- The last piece of a collaborative robot arm, to which customers bolt their tools again and again.
- Tool side (datum): ISO 9409-1-50-4-M6. That is a 63 mm face, a 31.5 H7 recess, four M6 on a 50 mm circle, and a 6 H7 dowel hole on the same circle.
- Arm side, 11 mm behind the datum: a tube with a 62 mm bore and six M3 threads on a 70 mm circle, from 30°. A light ring 84 mm across surrounds its end, and must be kept in.
- A round circuit board, 60 mm across, stands inside the tube on two 3 mm spacers, 26 mm either side of the axis. Its near face is 15.2 mm behind the datum.
- Load: 4 kg of tool; 54 N m of twist at peak.
- 120 a year, IP54.

The standard fixes the tool's side; the work is to fit fastening, board and light ring into 12.2 mm of height. The flange is turned from aluminium bar, recess and centring edge on one axis, and the holes are made on a mill.

The 63 mm face stands 4 mm out of a plate 84 mm across. That step makes room for the six M3 screws outside the tool's face: their heads are sunk 3.2 mm, and a tool wider than 63 mm clears them. The plate also covers the light ring and keeps it in.

On the arm's side a rim 61.96 mm across and 1.2 high centres the flange in the tube. Its top, at 12.2 mm, carries the board's spacers, with two M3 threads. Dry, this joint would miss IP54: water can pass the M3 screws and creep between plate and tube. So the rim, and the plate between it and the screws, are coated with neutral-curing silicone gasket when the flange is fitted, and again whenever it has been off.

The M6 threads are 10 mm long, 1.7 times their diameter, because customers will use them often. Threads through the full 12.2 mm would leave the board open to long screws: it stands 3 mm behind the rim, and a screw that enters more than 15.2 mm would strike it. So only the 5 mm core hole runs on through the last 2.2 mm, and a long screw jams at the thread's end, 5.2 mm short of the board. The tap has a lead of two threads at most, and must not run through. A screw that jams leaves the tool loose, so a limit of 9 mm is laser-engraved on the plate's edge and stands in the manual. The core holes open into the tube and would let water in when no tool is fitted, so they are filled flush from behind with the same silicone before the board is fitted. Between the recess and the hollow behind it 5 mm remain, so the middle stays closed.

The part in OpenSCAD (millimetres):

```openscad
// Tool flange. The tool's face, the datum, lies at z = -113 and looks down; the arm is above it.

$fn = 192;

FLANGE_DROP = 113;
SLIP = 0.04;
PITCH_M3 = 0.5;
PITCH_M6 = 1;
CLEAR_M3 = 3.4;
END_D = 84;
END_BORE_D = 62;
END_FOOT = -102;
END_BOLT_R = 35;
END_BOARD_AT = END_FOOT + 1.2;
END_BOARD_R = 26;
// ISO 9409-1-50-4-M6
FLANGE_D = 63;
FLANGE_RECESS_D = 31.5;
FLANGE_BOLT_R = 25;

face = -FLANGE_DROP;
edge = 0.4;  // chamfer on the square outside edges
eps = 0.5;   // how far cutters reach past the faces that they open


module polar(r, z, angles) {
    for (a = angles)
        rotate([0, 0, a]) translate([r, 0, z]) children();
}

// A hole that goes down from the origin; a blind one ends in the drill's point.
module drill(d, depth, blind = false) {
    point = blind ? 0.3 * d : 0;
    rotate_extrude()
        polygon([[0, eps], [d / 2, eps], [d / 2, -depth], [0, -depth - point]]);
}

// A thread of that length, drilled three pitches deeper.
module tapped(m, length, pitch) {
    drill(m, length);
    drill(m - pitch, length + 3 * pitch, blind = true);
}

module body() {
    flange_r = FLANGE_D / 2;
    recess_r = FLANGE_RECESS_D / 2;
    end_r = END_D / 2;
    spigot_r = (END_BORE_D - SLIP) / 2;
    pocket_r = 42 / 2;
    top = END_BOARD_AT;

    rotate_extrude()
        polygon([
            // outside, rising
            [flange_r - edge, face], [flange_r, face + edge],
            [flange_r, face + 4],
            [end_r - 2, face + 4], [end_r, face + 6],
            [end_r, END_FOOT - edge], [end_r - edge, END_FOOT],
            [spigot_r, END_FOOT],
            [spigot_r, top - edge], [spigot_r - edge, top],
            // inside, falling
            [pocket_r + edge, top], [pocket_r, top - edge],
            [pocket_r, END_FOOT - 1], [0, END_FOOT - 1],
            [0, face + 5], [recess_r, face + 5],
            [recess_r, face + edge], [recess_r + edge, face]
        ]);
}


difference() {
    body();

    // Only the core holes run through, and are filled with silicone; the threads' ends stop a long screw short of the board.
    // Laser-engraved on the plate's edge: M6 MAX 9 DEEP
    polar(FLANGE_BOLT_R, face, [45 : 90 : 315])
        rotate([180, 0, 0]) tapped(6, 10, PITCH_M6);

    // Dowel
    translate([-FLANGE_BOLT_R, 0, face])
        rotate([180, 0, 0]) drill(6, 7, blind = true);

    // End bolts, with counterbores for their heads
    polar(END_BOLT_R, face + 4, [30 : 60 : 330])
        rotate([180, 0, 0]) {
            drill(CLEAR_M3, 7 + eps);
            drill(6, 3.2);
        }

    // End board screws
    polar(END_BOARD_R, END_BOARD_AT, [90, 270])
        tapped(3, 6.5, PITCH_M3);
}
```
